For driving on the floor, a 68 g toy quadcopter gets a free-running wheel at each corner. This piece carries the wheel at the rear left; turned half round, it also serves the front right.

Positions are from the craft's centre on the floor, x to the right, y to the tail; left and right are as seen from ahead.
- Motor pod: round, axis at (−39, 39), 5.4 mm radius at z 35, narrowing to 5.3 at 39.5.
- Lug on the pod's outer diagonal, 7.6 mm from its axis: 5.4 mm across, top at z 35, with a 3.4 mm bore through to z 28, open below.
- Wheel: axis along x at y 62.5, z 30. Hub bore 3.4 mm, 10.6 long, inner face at x −62. A recess 4.5 mm across and 0.9 deep surrounds the bore's outer end. The rim runs at x −72.
- Blades sweep over the pod from z 48.6 up; stay below 46.
- Worst load: the whole craft, 0.7 N, on this wheel, plus knocks from falls.
- The owner fits and removes it by hand, and the wheel goes on by hand too.
- 200,000 a year.

Two snaps and the knocks of falls call for a tough plastic, so the strut is moulded in PA6 as one piece.

A split peg drops through the lug and its barbs open below. Their backs slope, so a firm pull frees it. The peg alone would twist under 0.7 N at 33 mm, about 23 N·mm. A yoke 5 mm high therefore wraps 150° of the pod and takes that moment.

From the lug the arm runs outward, no higher than z 40, then drops to the axle. A 5 mm shoulder sets the wheel's place. It is wider than the hub's 4.5 mm recess, so a reversed wheel can't seat.

The journal is 3.2 mm, for 0.2 mm of play. At the shoulder it sees 0.7 x 10 / 3.2 = 2.2 MPa. Its end is split by a 1.2 mm slot, with barbs 4.1 mm across. Each prong bends about 0.4 mm to pass the bore, at about 3% strain, which nylon stands.

The part in FreeCAD (millimetres):

```python
"""Strut B."""

import math
import FreeCAD as App
import Part
from FreeCAD import Vector

DRAFT = 1  # degrees, on moulded walls
ROTOR = 39  # from the middle to each rotor, along x and y
WHEEL_D = 60
AXLE_Y, AXLE_Z = 62.5, WHEEL_D / 2
HUB_X = 62
FRAME_Z = 28
POD_R = 5.5
LUG_AT, LUG_D, LUG_TOP, PEG_D, PEG_L = 7.6, 5.4, 35, 3.4, 8.7  # socket of the strut, on the pod's outer diagonal
PEG_PLAY, PEG_FLAT, PEG_BARB, PEG_BARB_W, PEG_CREST, PEG_SPLIT = 0.1, 1.5, 0.38, 1.2, LUG_TOP - FRAME_Z + 0.45, 6
STRUT_T = 5
YOKE_T = 1.3
YOKE_ARC = 150
STRUT_X, STRUT_Z, AXLE_D = 54.3, LUG_TOP + STRUT_T / 2, 5
STRUT = [(45, 44.8, STRUT_Z, 2.7, STRUT_T / 2), (47.5, 47.1, STRUT_Z, 2.7, STRUT_T / 2), (55.5, 53.5, 35.4, 2.7, 2.8), (57, STRUT_X, 33.6, 2.3, 3.2),
         (AXLE_Y - 2.7, STRUT_X, AXLE_Z, 2.3, 3), (AXLE_Y + 2.7, STRUT_X, AXLE_Z, 2.3, 2.7)]  # y, x, z, half width, half height
JOURNAL_D, BARB, BARB_L, SPLIT_W, SPLIT_L = 3.2, 0.45, 1.7, 1.2, 5.8
END_PLAY = 0.2
HUB_L = 10.6

X, Z = Vector(1, 0, 0), Vector(0, 0, 1)


def outline(points):
    """A closed wire with straight sides."""
    return Part.makePolygon([*points, points[0]])


def both_sides(half):
    """An outline from its right half."""
    return [*half, *[(-x, y) for x, y in reversed(half) if x]]


def polar(r, degrees):
    return r * math.cos(math.radians(degrees)), r * math.sin(math.radians(degrees))


def along_x(points, wide):
    """A prism of width wide about x = 0, from its (y, z) outline."""
    return Part.Face(outline([Vector(-wide / 2, y, z) for y, z in points])).extrude(Vector(wide, 0, 0))


def at_pod(sx, sy, z=0):
    return App.Placement(Vector(sx * ROTOR, sy * ROTOR, z), App.Rotation(Z, math.degrees(math.atan2(sy, sx))))


def clip(high):
    """The strut's hold on the craft: a yoke that bears on the pod, and a seat on its lug. The motor's axis is the z axis, z = 0 the clip's middle."""
    inner = POD_R - 0.13
    base = Vector(0, 0, -high / 2)
    yoke = Part.makeCylinder(inner + YOKE_T, high, base, Z, YOKE_ARC).cut(Part.makeCylinder(inner, high, base))
    yoke = yoke.rotated(Vector(0, 0, 0), Z, -YOKE_ARC / 2)
    ends = [Part.makeCylinder(0.95, high, Vector(*polar(inner + 1, s * YOKE_ARC / 2), -high / 2)) for s in (-1, 1)]
    seat = Part.makeCylinder(LUG_D / 2 - 0.15, high, Vector(LUG_AT + 0.4, 0, -high / 2))
    return yoke.multiFuse([*ends, seat]).removeSplitter()


def peg():
    """It hangs from z = 0 and slides in the lug; its split end snaps out below. The barbs' backs slope: they draw the clip onto the lug, and a hand can pull it."""
    r, crest = (PEG_D - PEG_PLAY) / 2, PEG_D / 2 + PEG_BARB
    pin = Part.makeCylinder(r, PEG_L - 1.2, Vector(0, 0, 1.2 - PEG_L))
    pin = pin.fuse(Part.makeCone(r - 0.4, r, 1.2, Vector(0, 0, -PEG_L)))
    pin = pin.common(Part.makeBox(2 * PEG_D, 2 * PEG_FLAT, PEG_L + 2, Vector(-PEG_D, -PEG_FLAT, -PEG_L - 1)))
    barbs = along_x(both_sides([(PEG_FLAT, crest - PEG_FLAT - PEG_CREST), (crest, -PEG_CREST), (crest, -PEG_CREST - 0.2), (r - 0.3, -PEG_L)]), PEG_BARB_W)
    tip = SPLIT_W / 2 - PEG_SPLIT * math.tan(math.radians(DRAFT / 2))
    split = along_x(both_sides([(SPLIT_W / 2, -PEG_L), (tip, PEG_SPLIT - PEG_L)]), PEG_D + 2)
    return pin.fuse(barbs).cut(split).removeSplitter()


def journal(d, start, hub, barb):
    """A split journal along x, with a barb at the end of each prong."""
    end, r = start + hub + 2 * END_PLAY, d / 2
    pin = Part.makeCylinder(r, end - start + 1, Vector(start - 1, 0, 0), X)
    pin = pin.multiFuse([
        Part.makeCylinder(r + barb, 0.4, Vector(end, 0, 0), X),
        Part.makeCone(r + barb, r - 0.3, BARB_L - 0.4, Vector(end + 0.4, 0, 0), X),
    ])
    for s in (-1, 1):  # flats, so that the barbs pass the bore
        pin = pin.cut(Part.makeBox(BARB_L, d + 2, 2, Vector(end, -d / 2 - 1, s * (r + 0.3) - 1)))
    return pin.removeSplitter()


def journal_split(start, hub, long, wide):
    end = start + hub + 2 * END_PLAY + BARB_L
    slot = Part.makeBox(long + 1, wide, 8, Vector(end - long, -wide / 2, -4))
    return slot.fuse(Part.makeCylinder(wide / 2, 8, Vector(end - long, 0, -4))).removeSplitter()


def make_strut_a():
    """The strut of the rear right corner, about the craft's middle."""
    shoulder, axle = HUB_X - END_PLAY, Vector(0, AXLE_Y, AXLE_Z)
    sections = [outline([Vector(x + a, y, z + b) for a, b in both_sides([(w - 0.4, -h), (w, 0), (w - 0.4, h)])]) for y, x, z, w, h in STRUT]
    # the first two sections are alike, so the foot is a plain prism
    foot = Part.Face(sections[0]).extrude(Vector(STRUT[1][1] - STRUT[0][1], STRUT[1][0] - STRUT[0][0], 0))
    arm = Part.makeLoft(sections[1:], True, True)
    strut = foot.multiFuse([
        arm,
        clip(STRUT_T).transformed(at_pod(1, 1, STRUT_Z).toMatrix()),
        peg().translated(at_pod(1, 1, LUG_TOP).multVec(Vector(LUG_AT, 0, 0))),
        Part.makeCylinder(AXLE_D / 2, shoulder - STRUT_X, axle + Vector(STRUT_X, 0, 0), X),
        journal(JOURNAL_D, shoulder, HUB_L, BARB).translated(axle),
    ])
    strut = strut.cut(journal_split(shoulder, HUB_L, SPLIT_L, SPLIT_W).translated(axle))
    return strut.removeSplitter()


def make_strut_b():
    return make_strut_a().mirror(Vector(0, 0, 0), X)


result = make_strut_b()
Part.show(result)
```
